In a 264 V surge protector, a live copper blade lies across the end of a steel spark-gap casing that is at neutral, and this part must keep at least 6 mm of surface path between them under 4 kV impulses. Taking the casing's end face as datum, its neck is 25 mm across for 5.4 mm and then steps up to 27 mm; a live 8 mm stem leaves through a 13.5 mm port and meets the blade 1.8 mm outside the face, while its head lies 4.0 mm inside, with a 0.3 mm cone at the root. An insulating nose, 13.3 mm outside and 10.1 mm inside, lines the port and stands 0.3 mm proud; the part goes on from outside before the blade, within 27.4 mm diameter, at -40 to 80 °C, 30,000 times a year.

A flat washer would not do: stem and steel port would be only about 3 mm apart round the end of the nose. The cover therefore has a hub inside and a skirt outside, moulded in one piece from flame-retardant, glass-filled PA6.

The hub, 10 mm across, slips between stem and nose and ends 0.35 mm short of the stem's head, clear of its cone. The shortest path now starts at the stem's head: 4.3 mm along the nose's bore, 1.6 mm over its end and 0.3 mm back, or 6.2 mm. A groove 0.9 mm deep makes room for the proud nose.

The skirt covers the casing's neck and gives 6.9 mm of surface from the blade's side to its rim. It stops 0.2 mm short of the 27 mm step, so the disc seats on the casing's face. The disc is 1.7 mm thick in a 1.8 mm space, so the blade clamps on the stem and not on plastic. All walls draw straight, with 0.5° of draft outside.

The part in CadQuery (millimetres):

```python
"""Casing cover. z runs along the axis into the casing, whose end face lies at z = -13.2."""

import cadquery as cq

BLADE_X = 15.75
BLADE_T = 1.5
STEM_D = 8
CASING_D = 27
PORT_D = 13.5
CASING_FLOOR = 2.5
INSULATOR_T = 1.5
COVER_D, COVER_L, HUB_D = 25, 5.4, 10
STEM_END = BLADE_X - BLADE_T / 2
CASING_END = 1.8 - STEM_END
BORE_END = CASING_END + CASING_FLOOR
CUP_FLOOR = BORE_END + INSULATOR_T


def turned(points):
    """A piece revolved about z from its half section."""
    return cq.Workplane("XZ").polyline(points).close().revolve(360, (0, 0, 0), (0, 1, 0))


back, groove, rim, end = 0.1 - STEM_END, CASING_END - 0.9, CASING_END + COVER_L - 0.2, CUP_FLOOR - 0.35
bore, r, skirt = STEM_D / 2 + 0.06, CASING_D / 2, COVER_D / 2 + 0.08

result = turned([(bore + 0.05, back), (r - 0.06, back), (r, rim), (skirt + 0.05, rim), (skirt, CASING_END), (PORT_D / 2 + 0.05, CASING_END),
               (PORT_D / 2 + 0.05, groove), (HUB_D / 2, groove), (HUB_D / 2 - 0.04, end), (bore, end)])
```
